The moving table of an engraving mill holds work of up to 2 kg while the cutter adds 30 N, 50 N in all. From the feed screw's axis and the middle of the table: it stands on ledges 13 mm up, between two end brackets whose faces are 134 mm apart, each with M5 screws 23 mm up at ±30 mm along the feed. The feed nut's holder meets its underside 10 mm ahead of the middle, with a crosswise key 6 mm wide and 1.5 mm high and M4 threads at ±15 mm across. The table travels ±50 mm between end plates 200 mm apart, whose tops are 28 mm up. Work wider than the table must clear these, and the top may be no higher than 37 mm. Users fix all kinds of work with clamps and sweep off chips; 600 tables a year.

Clamping all kinds of work calls for T-slots, so I start from stock 20 × 80 mm profile in 6063 and lay its slots crosswise. Its top then stands 33 mm above the screw, 5 mm over the end plates. A 100 mm deep profile would touch those plates at both ends of travel, so 80 mm is the deepest stock size that clears.

The profile's outer cores lie at ±30 mm, just where the brackets' screws come, and are tapped M5, 16 mm deep. The holder's key fits a slot in the underside.

The holder's two M4 screws go in from above, through a top slot. An 8 mm spot face, 6.5 mm deep, cleans up the slot's floor, and the 4 mm heads end 2.5 mm below the surface, so work still lies flat. Both ends are milled, because the length sets the brackets' spacing. Tumbling breaks the cut edges round the slots' mouths.

The part in CadQuery (millimetres):

```python
"""Table. The origin is the middle of the profile, 23 mm above the feed screw's axis; x runs crosswise and -y points ahead."""

import cadquery as cq

CLEAR = {3: 3.4, 4: 4.5, 5: 5.5}
COUNTERBORE = {3: 6, 4: 8, 5: 10.5}
CELL = 20
SLOT_MOUTH, SLOT_LIP = 6.2, 1.8
SLOT_WIDE, SLOT_SHOULDER = 11, 3.5
SLOT_FLOOR, SLOT_DEPTH = 5.8, 6.1
SLOT_NOTCH = 0.4  # centre line in the slot's floor
CORE_D, CORE_THREAD = 4.2, 16  # tapped M5
VOID_W, VOID_H, VOID_CORNER = 12.2, 10, 2.2
PROFILE_R = 1.5
TABLE_W = 134
TABLE_CELLS = 4
TABLE_CORE_Y = 1.5 * CELL  # the outer cores take the brackets' screws
TABLE_SEAT = 6.5  # spot face under the nut seat's screws
Y_SEAT_Y, Y_SEAT_SCREW_X = -CELL / 2, 15
SIDES = (-1, 1)


def row(count, pitch):
    return [(k - (count - 1) / 2) * pitch for k in range(count)]


TABLE_HOLES = [(s * Y_SEAT_SCREW_X, Y_SEAT_Y) for s in SIDES]


def slot_outline():
    """A T-slot whose mouth lies at the origin and opens toward +y."""
    half = [(SLOT_MOUTH / 2, 0), (SLOT_MOUTH / 2, -SLOT_LIP), (SLOT_WIDE / 2, -SLOT_LIP), (SLOT_WIDE / 2, -SLOT_SHOULDER),
            (SLOT_FLOOR / 2, -SLOT_DEPTH), (1.5 * SLOT_NOTCH, -SLOT_DEPTH)]
    return [(-x, y) for x, y in half] + [(0, -SLOT_DEPTH - SLOT_NOTCH)] + half[::-1]


def profile_section(cells):
    """Series 20 profile, so many cells wide."""
    mouths = [cq.Location((u, side * CELL / 2, 0), (0, 0, 1), 90 - 90 * side) for u in row(cells, CELL) for side in SIDES]
    mouths += [cq.Location((side * cells * CELL / 2, 0, 0), (0, 0, 1), -90 * side) for side in SIDES]
    slot = slot_outline()
    void = octagon(VOID_W, VOID_H, VOID_CORNER)
    return (
        cq.Sketch()
        .rect(cells * CELL, CELL)
        .vertices()
        .fillet(PROFILE_R)
        .reset()
        .push(mouths)
        .polygon(slot + slot[:1], mode="s")
        .reset()
        .push([(u, 0) for u in row(cells, CELL)])
        .circle(CORE_D / 2, mode="s")
        .reset()
        .push([(u, 0) for u in row(cells - 1, CELL)])
        .polygon(void + void[:1], mode="s")
        .reset()
    )


def octagon(wide, high, corner):
    x, y = wide / 2, high / 2
    return [(x, corner - y), (x, y - corner), (x - corner, y), (corner - x, y),
            (-x, y - corner), (-x, corner - y), (corner - x, -y), (x - corner, -y)]


def profile(cells, length, cores):
    """A length of profile along x, with the given cores tapped M5 at both ends."""
    body = cq.Workplane("YZ").placeSketch(profile_section(cells)).extrude(length / 2, both=True)
    for s in SIDES:
        threads = (
            cq.Workplane("YZ", origin=(s * length / 2, 0, 0))
            .pushPoints([(y, 0) for y in cores])
            .circle(5 / 2)
            .extrude(-s * CORE_THREAD)
        )
        body = body.cut(threads)
    return body


result = (
    profile(TABLE_CELLS, TABLE_W, (-TABLE_CORE_Y, TABLE_CORE_Y))
    .copyWorkplane(cq.Workplane("XY", origin=(0, 0, CELL / 2)))
    .pushPoints(TABLE_HOLES)
    .cboreHole(CLEAR[4], COUNTERBORE[4], TABLE_SEAT)
)
```
